This is the upper housing of a 3.2 kg floor robot, which people also carry by it, so it must hold 31 N. Measure from the floor under the robot's centre, y forward, z up. It meets the chassis at z 25, at 155 mm radius behind y -2 and 143 mm in front. Six chassis posts have 6.3 mm sockets with floors at z 50 and holes for 2.9 mm screws, at (±139, -14.5), (±63, 108) and (±111, -95.5). A 290 mm cover disc lies on it at z 73, with 4 mm pegs at (±30, 0). Keys work through it at (0, 88) and (0, 70.6). Wheel arches rise to z 71 between x ±96 and ±120. A container, 62.5 mm high with its top at z 69.5, slides out at the rear through a gap about 226 mm wide. Its latch hooks a 16 mm wide barb up into the deck, with the barb's rear face at y -139.4. A blower's 8 mm grommet seats at (108, -64.5), and its air leaves at the side. A rocker switch faces left at (-143.3, -31, 59) and is worked through the side wall. A bumper of 160 mm radius wraps the front and gives way 3 mm to the rear. 50,000 a year.

A large shell at 50,000 a year is an injection moulding, and ABS takes knocks and gives a good black surface. Walls are 3.4 mm and the deck 3 mm. Over the wheel arches the deck is hollowed from below to 1.7 mm, so the arches fit without a taller body. Six posts, 6 mm at the tip, come down to z 50 and enter the chassis sockets, which locate the shell before the screws go in. Each screw cuts its thread in a drafted hole, so the top shows no heads. The keys lie in a cup with a 1.5 mm floor, pierced by 18 and 15 mm holes. Each side has six grille slots, about 40 mm long, 1.8 mm high at the front end and 1.5 mm at the rear, at 5.2 mm pitch; slides form them. The deep walls lean at least 0.6° for release. The front wall is notched for the wheels, side drives and sensors behind it.

CAD program (FreeCAD, mm):

```python
"""Upper shell."""

import math
import FreeCAD as App
import Part
from FreeCAD import Vector

TOP = 76
DECK = 73
SEAM = 25
WALL, DECK_T, DRAFT, STEEP = 3.4, 3, 1, 0.6  # STEEP: draft of the deep walls
CEILING = DECK - DECK_T
REAR_R = 155
FRONT_R = 143
REAR_END = -2
FRONT_LEAN = 2
SIDES = 1, -1  # right, left
CASE_SCREWS = [(s * x, y) for x, y in ((139, -14.5), (63, 108), (111, -95.5)) for s in SIDES]
POST_Z = 50  # where the shell's posts meet the chassis
GRILLE_Y, GRILLE_Z, GRILLE_PITCH, GRILLE_SLOTS, GRILLE_H = (-81.3, -41.3), 36.2, 5.2, 6, 2
PLATE_PEGS = [(-30, 0), (30, 0)]
START_AT = (0, 88)
BEZEL_D = 29.5
DOCK_AT = (0, 70.6)
DOCK_D = 16.6
MAIN_SWITCH_AT = (-143.3, -31, 59)
PILOT = 2.3
WHEEL_D = 68
AXLE_Y = -3
AXLE_Z = WHEEL_D / 2
ARCH_R = WHEEL_D / 2 + 1.2
ARCH_T = 1.8
FAN_Y = -64.5
FAN_HEAD = (108, FAN_Y)
GROMMET_D = 8
BIN_FLARE = [(96, -96.3), (125, -114.6)]
BIN_GAP = 0.6
BIN_TOP = 69.5
BARB_Y, BARB_PLAY = -139.4, 0.1

X_AXIS = Vector(1, 0, 0)
Z_AXIS = Vector(0, 0, 1)


def polar(r, angle):
    return r * math.cos(math.radians(angle)), r * math.sin(math.radians(angle))


def poly(*points):
    return Part.Face(Part.makePolygon([Vector(*p) for p in points + points[:1]]))


def turned(profile, at=(0, 0)):
    """A profile in (radius, z), revolved about an upright axis."""
    section = poly(*[(r, 0, z) for r, z in profile])
    return section.revolve(Vector(0, 0, 0), Z_AXIS, 360).translated(Vector(*at, 0))


def lean(height, angle=STEEP):
    return abs(height) * math.tan(math.radians(angle))


def rod(d, z0, z1, at=(0, 0), taper=STEEP):
    """A boss, pin or hole of diameter d at z0."""
    base = Vector(*at, z0)
    if not taper:
        return Part.makeCylinder(d / 2, z1 - z0, base)
    return Part.makeCone(d / 2, d / 2 - lean(z1 - z0, taper), z1 - z0, base)


def hole(d, z0, z1, at=(0, 0)):
    return rod(d, z0, z1, at, 0)


def boss(d, tip, root, at):
    """A boss of diameter d at its tip, which widens toward its root."""
    return rod(d, tip, root, at, -STEEP)


def pilot(d, mouth, floor, at):
    """A drafted hole for a tapping screw, of diameter d halfway down."""
    return rod(d + lean(floor - mouth), mouth, floor, at)


def seat(d, mouth, floor, at=(0, 0), lead=0.3):
    """A straight bore with a lead-in chamfer at its mouth."""
    way = math.copysign(lead, floor - mouth)
    return turned([(0, mouth - way), (d / 2 + 2 * lead, mouth - way), (d / 2, mouth + way), (d / 2, floor), (0, floor)], at)


def round_end(x0, r0, x1, r1, y, z, axis, angle):
    """A sector of a cone along x; it starts above the axis, or below it for negative radii."""
    section = poly((x0, y, z), (x0, y, z + r0), (x1, y, z + r1), (x1, y, z))
    return section.revolve(Vector(0, y, z), axis, angle)


def bin_opening():
    """The flare of the container, running out past the rim; it narrows upward."""
    (x0, y0), (x1, y1) = BIN_FLARE
    along = math.cos(math.atan2(y0 - y1, x1 - x0))
    shift = (BIN_GAP + 0.2) / along
    z0, z1 = SEAM - 1, BIN_TOP + 0.5
    right = [(x0, y0 + shift, z0), (x1, y1 + shift, z0), (x1, -180, z0)]
    plan = poly(*right, *[(-x, y, z) for x, y, z in reversed(right)])
    return plan.extrude(Vector(0, -lean(z1 - z0) / along, z1 - z0))


def notch(a0, a1, top):
    """An opening between two angles of the front wall; it narrows upward."""
    z0 = SEAM - 1
    corners = [polar(130, a0), polar(160, a0), polar(160, a1), polar(130, a1)]
    shift = lean(top - z0) / math.sin(math.radians((a1 - a0) / 2))
    return poly(*[(x, y, z0) for x, y in corners]).extrude(Vector(*polar(shift, (a0 + a1) / 2), top - z0))


def shell_skin(inset=0):
    low, rear, deck = SEAM - inset, REAR_R - inset, CEILING if inset else DECK
    top = rear - lean(TOP - SEAM)
    crown = [(top, TOP - 0.5), (top - 0.5, TOP), (150.6, TOP), (149.4, TOP - 0.6), (147, DECK), (0, DECK)]
    vault = [(top, TOP - 2.3), (150.4, TOP - 2.3), (147.6, CEILING), (0, CEILING)]
    back = turned([(0, low), (rear, low), *(vault if inset else crown)])
    end = REAR_END - inset
    half = poly(
        (-200, -200, low),
        (-200, end, low),
        (-200, end - lean(TOP + 1 - low), TOP + 1),
        (-200, -200, TOP + 1),
    ).extrude(Vector(400, 0, 0))
    front_r = FRONT_R - inset
    front = Part.makeCone(front_r, front_r - lean(DECK - SEAM, FRONT_LEAN), deck - low, Vector(0, 0, low))
    front = front.rotated(Vector(0, 0, 0), Z_AXIS, -90)
    return back.common(half).fuse(front).removeSplitter()


def grille(side):
    x0, x1 = side * 158, side * 127
    r0 = GRILLE_H / 2
    r1 = r0 - lean(x1 - x0, 0.55)
    y0, y1 = GRILLE_Y[0] + 1, GRILLE_Y[1] - 1
    slots = []
    for k in range(GRILLE_SLOTS):
        z = GRILLE_Z + k * GRILLE_PITCH
        middle = poly((x0, y0, z - r0), (x1, y0, z - r1), (x1, y0, z + r1), (x0, y0, z + r0)).extrude(Vector(0, y1 - y0, 0))
        ends = [round_end(x0, r0, x1, r1, y0, z, X_AXIS, 180), round_end(x0, r0, x1, r1, y1, z, -X_AXIS, 180)]
        slots.append(middle.multiFuse(ends).removeSplitter())
    return slots


def main_switch_window(out=14):
    x, y, z = MAIN_SWITCH_AT
    x0, x1 = x - 2, x - out
    r0 = 2
    r1 = r0 + lean(out - 2, DRAFT)
    a, b = 13 / 2 - r0, 17 / 2 - r0  # from the centre to the corners' axes
    tall = poly(
        (x0, y - a, z - b - r0), (x1, y - a, z - b - r1), (x1, y - a, z + b + r1), (x0, y - a, z + b + r0)
    ).extrude(Vector(0, 2 * a, 0))
    wide = poly(
        (x0, y - a - r0, z - b), (x1, y - a - r1, z - b), (x1, y + a + r1, z - b), (x0, y + a + r0, z - b)
    ).extrude(Vector(0, 0, 2 * b))
    corners = [
        round_end(x0, v * r0, x1, v * r1, y + u * a, z + v * b, Vector(-u * v, 0, 0), 90)
        for u in SIDES
        for v in SIDES
    ]
    return tall.multiFuse([wide] + corners).removeSplitter()


def keys(by, z0, z1, taper=0):
    start = rod(BEZEL_D + 2 * by, z0, z1, START_AT, taper).rotated(Vector(*START_AT, 0), Z_AXIS, -90)
    dock = rod(DOCK_D + 2 * by, z0, z1, DOCK_AT, taper).rotated(Vector(*DOCK_AT, 0), Z_AXIS, 90)
    return start.fuse(dock).removeSplitter()


shell = shell_skin().cut(shell_skin(WALL))
shell = shell.cut(bin_opening()).removeSplitter()

# the inner front wall is open for wheels, side drives, switches and sensors
notches = [(3.2, 42, 67), (41, 52, 40), (55, 73, 64), (75, 105, 64)]
notches += [(180 - a1, 180 - a0, top) for a0, a1, top in notches[:3]]
for a0, a1, top in notches:
    shell = shell.cut(notch(a0, a1, top))
shell = shell.cut(grille(1) + grille(-1) + [main_switch_window()])

# release marks over the container's latch
marks = []
for x, w in ((-8, 1.8), (0, 4), (8, 1.8)):
    y = -math.sqrt((REAR_R - 0.1) ** 2 - x * x)
    marks.append(Part.makeBox(w, 1.5 - REAR_R - y, 4.2, Vector(x - w / 2, y, BIN_TOP + 0.5)))
shell = shell.multiFuse(marks).removeSplitter()

# posts, the blower's upper seat, and the cup that the keys lie in
features = [boss(6, POST_Z, DECK - 0.2, at) for at in CASE_SCREWS]
features.append(boss(GROMMET_D + 3, CEILING - 4.5, CEILING + 1, FAN_HEAD))
features.append(keys(4, CEILING - 2.2, CEILING + 1))
shell = shell.multiFuse(features).removeSplitter()

shell = shell.cut([pilot(PILOT - 0.1, POST_Z - 1, CEILING - 1, at) for at in CASE_SCREWS])
for x in (120.2, -95.6):
    shell = shell.cut(Part.makeCylinder(ARCH_R + ARCH_T + 0.3, 120.2 - 95.6, Vector(x, AXLE_Y, AXLE_Z), -X_AXIS))
shell = shell.cut(seat(GROMMET_D, CEILING - 4.5, CEILING, FAN_HEAD))
shell = shell.cut([hole(4.2, CEILING - 1, TOP, at) for at in PLATE_PEGS])
shell = shell.cut(keys(2.4, CEILING - 0.7, TOP, -STEEP))
shell = shell.cut([hole(18, CEILING - 3, TOP, START_AT), hole(15, CEILING - 3, TOP, DOCK_AT)])
shell = shell.cut(Part.makeBox(17, 8.4 + BARB_PLAY, TOP - CEILING + 1, Vector(-8.5, BARB_Y - BARB_PLAY, CEILING - 1)))

result = shell.removeSplitter()
Part.show(result)
```
